Requirements for a small bracket, used in pairs to hold a rectangular beam on the arches of a survey boat and a camera mounting under that beam:

- Beam side: upright wall, 30 mm high, two M5 bolts 72 mm apart and 12.5 mm above the beam's underside.
- Arch or camera side: flat sheet level with the beam's underside, two M5 bolts 32 mm apart and 12.5 mm out from the beam's wall.
- Both bolt pairs are centred on the same line across the beam.
- Worst load: a push on the mast tries to roll the beam, and lifts one bracket with 970 N.
- The bracket must not rise above the beam.
- Salt spray; painted neighbours.
- 180 a year, six on each boat.

Two flat faces at right angles call for stock angle, not a bent or milled piece. I take 6063-T6 aluminium angle, 20 x 20 x 3 mm, saw it to length, drill it in a jig and powder coat it.

The 970 N lift bends the foot between its screws and the upright. The lever is 12.5 - 3 = 9.5 mm, so the moment is 9.2 N m. Over the 100 mm length, 3 mm thick, that makes 61 MPa, well within this alloy, which yields at about 170 MPa.

At 100 mm the ends stand 14 mm beyond the outer bolts. The 20 mm legs leave 7.5 mm from bolt centre to edge, room for an M5 nut, and stay 10 mm below the beam's top.

All four holes are 5.5 mm. The pattern is symmetrical, so one piece fits either side of the beam.

The model, in CadQuery:

```python
"""Beam cleat."""

import cadquery as cq

SIDES = (1, -1)  # toward the bracket's two ends, along the beam
CLEAR = {3: 3.4, 4: 4.5, 5: 5.5, 6: 6.6, 8: 9}  # clearance holes, ISO 273 medium
SHEET = 3
ANGLE, ANGLE_L, ANGLE_HOLE = 20, 100, 12.5
BEAM_BOLT_PITCH, ANGLE_BOLT_PITCH = 72, 32

cleat = (
    cq.Workplane("XZ")
    .polyline([(0, 0), (ANGLE, 0), (ANGLE, SHEET), (SHEET, SHEET), (SHEET, ANGLE), (0, ANGLE)])
    .close()
    .extrude(ANGLE_L / 2, both=True)
    .copyWorkplane(cq.Workplane("XY"))
    .pushPoints([(ANGLE_HOLE, end * ANGLE_BOLT_PITCH / 2) for end in SIDES])
    .circle(CLEAR[5] / 2)
    .cutBlind(SHEET)
    .copyWorkplane(cq.Workplane("YZ"))
    .pushPoints([(end * BEAM_BOLT_PITCH / 2, ANGLE_HOLE) for end in SIDES])
    .circle(CLEAR[5] / 2)
    .cutBlind(SHEET)
)

result = cleat
```
